This is the last countershaft in a drill head's gearbox. It takes torque from a wheel at its rear and drives the spindle's wheel. z counts forward from the joint between the two gear cases.

- Spindle's wheel: 41 teeth, module 4, 25 degrees, profile shift −0.2, from z = 2 to 58, with its axis 106 mm away. Reduce by 41/12.
- Driving wheel: bored to a 24 mm hexagon, from z = −61 to −22. It goes on from the rear, after the shaft is in its rear bearing, and must not walk off.
- Bearings NJ206 (30 x 62 x 16): one from z = −16 to 0, the other from z = 61 to 77, let into the front wall, whose inner face is at z = 61. Leave 0.3 mm of end float.

Torque is 263 N·m in drilling and 527 N·m at stall, either way, in oil. 100 a year.

The ratio leaves 12 teeth. With a profile shift of +0.2 they match the wheel at 106 mm, and the root stays at 39.6 mm, thick enough to cut the pinion in one piece with the shaft. The teeth run from z = 1.5 to 59 and overlap the wheel at both ends.

From the pinion the shaft steps down to the rear, so bearing, wheel and circlip go on from that end: 38 mm shoulder, 30.012 mm bearing seat, 24 mm hexagon, then a 22 mm stub with a circlip groove. The hexagon's corners are turned to 26.6 mm and pass through the bearing. At stall it sees 527,000 / (0.189 x 24³) = 202 MPa; a keyway would cut into that section.

The front shoulder ends at 60.7, which gives the 0.3 mm float. It is turned from 42CrMo4, the hexagon milled, the teeth hobbed and hardened, and the bearing seats ground.

CAD program (FreeCAD, mm):

```python
"""Second shaft. z runs forward, but the joint between the two gear cases lies at z = -39 here: add 39 to get the brief's z."""

from math import atan2, cos, pi, radians, sin, sqrt, tan

import FreeCAD as App
import Part
from FreeCAD import Vector

PINION_3 = (4, 12, 0.2, 25)
BACKLASH = 0.2
HEXES = (12, 22, 24, 41)  # across flats, from the rotor to the spindle
STAGE_2_Z = (-100, -61)
STAGE_3_Z = (-37, 19)
LARGE_BEARING = (30, 62, 16)
SECOND_END_PLAY = 0.3
FRONT_CASE_Z = (-39, 46)
FRONT_WALL = 24
MID_CASE_Z = (-119, -39)
BEARING_GRIP = 0.012


def section(*corners):
    """Half the section of a round piece through (diameter, z) corners; a third number chamfers that corner."""
    points, path = [Vector(c[0] / 2, 0, c[1]) for c in corners], []
    for k, (corner, point) in enumerate(zip(corners, points)):
        near = points[k - 1], points[(k + 1) % len(points)]
        path += [point + (other - point).normalize() * corner[2] for other in near] if len(corner) > 2 else [point]
    return Part.Face(Part.makePolygon(path + path[:1]))


def hexagon(flats, z):
    """A hexagon at height z, its corners on the x axis."""
    r = flats / cos(pi / 6) / 2
    points = [Vector(r * cos(k * pi / 3), r * sin(k * pi / 3), z) for k in range(6)]
    return Part.Face(Part.makePolygon(points + points[:1]))


def tip_d(gear):
    module, teeth, shift, _ = gear
    return module * (teeth + 2 + 2 * shift)


def spline(points):
    curve = Part.BSplineCurve()
    curve.interpolate(points)
    return curve.toShape()


def gear_face(gear, z, relief=0.0):
    """Involute teeth with the roots that a hob leaves; one tooth lies on the x axis. relief: taken off each flank."""
    module, teeth, shift, pressure_angle = gear
    alpha, pitch_r, tip_r, nose = radians(pressure_angle), module * teeth / 2, tip_d(gear) / 2, 0.2 * module
    root_r = pitch_r - (1.25 - shift) * module
    flank = lambda h: module * (pi / 4 + shift * tan(alpha)) - BACKLASH / 4 - relief / cos(alpha) + (pitch_r - h) * tan(alpha)
    corner = flank(root_r + nose) + nose / cos(alpha)
    hob = [(corner - nose * sin(a), root_r + nose - nose * cos(a)) for a in ((pi / 2 - alpha) * k / 10 for k in range(11))]
    hob += [(flank(h), h) for h in (root_r + nose + (tip_r - root_r) * k / 200 for k in range(200))]

    def half_tooth(r):
        return min((side + run) / pitch_r - atan2(run, h) for side, h in hob if h <= r for run in (sqrt(r * r - h * h), -sqrt(r * r - h * h)))

    points = [(r, half_tooth(r)) for r in (root_r + (tip_r - root_r) * (k / 11) ** 2 for k in range(12))]
    spot = lambda r, a: Vector(r * cos(a), r * sin(a), z)
    edges = []
    for k in range(teeth):
        mid, step = 2 * pi * k / teeth, 2 * pi / teeth
        rise, fall = ([spot(r, mid + way * half) for r, half in points] for way in (-1, 1))
        edges += [spline(rise), Part.Arc(rise[-1], spot(tip_r, mid), fall[-1]).toShape(), spline(fall[::-1]),
                  Part.Arc(fall[0], spot(root_r, mid + step / 2), spot(root_r, mid + step - points[0][1])).toShape()]
    return Part.Face(Part.Wire(edges))


CIRCLIPS = {12: (10, 9.6, 1), 24: (22, 21, 1.2), 41: (40, 37.5, 1.75)}  # for each hexagon, DIN 471: shaft, groove, thickness


def clip_groove(flats):
    return {1: 1.3, 1.2: 1.3, 1.75: 1.85}[CIRCLIPS[flats][2]]


def clipped_end(flats, z):
    """The corners of a shaft's rear end: a stub with a circlip groove, and the blank of a hexagon that starts at z."""
    d, groove, _ = CIRCLIPS[flats]
    start = z - clip_groove(flats)
    end = start - max(2.5, d / 10)
    return [(0, end), (d, end, 0.5), (d, start), (groove, start), (groove, z), (hex_blank(flats), z, 0.5)]


def hex_blank(flats):
    return round(flats * 1.11, 1)


def mill_flats(shape, flats, z0, z1):
    """Mills a hexagon from z0 to z1."""
    ring = Part.makeCylinder(flats, z1 - z0, Vector(0, 0, z0)).cut(hexagon(flats, z0).extrude(Vector(0, 0, z1 - z0)))
    return shape.cut(ring)


SECOND_TEETH_Z = (STAGE_3_Z[0] - 0.5, STAGE_3_Z[1] + 1)

d, flats, (z0, z1) = LARGE_BEARING[0] + BEARING_GRIP, HEXES[2], SECOND_TEETH_Z
rear, front = MID_CASE_Z[1], FRONT_CASE_Z[1] - FRONT_WALL

profile = section(*clipped_end(flats, STAGE_2_Z[0]), (hex_blank(flats), STAGE_2_Z[1]), (d, STAGE_2_Z[1], 0.5), (d, rear), (38, rear), (38, front - SECOND_END_PLAY), (d, front - SECOND_END_PLAY),
                  (d, front + 15, 0.5), (0, front + 15))
profile.rotate(Vector(0, 0, 0), Vector(0, 0, 1), 30)  # puts the seam on a flat of the hexagon, clear of its corners
shaft = profile.revolve(Vector(0, 0, 0), Vector(0, 0, 1), 360)
shaft = shaft.fuse(gear_face(PINION_3, z0).extrude(Vector(0, 0, z1 - z0)))
shaft = mill_flats(shaft, flats, *STAGE_2_Z)

result = shaft.removeSplitter()
Part.show(result)
```
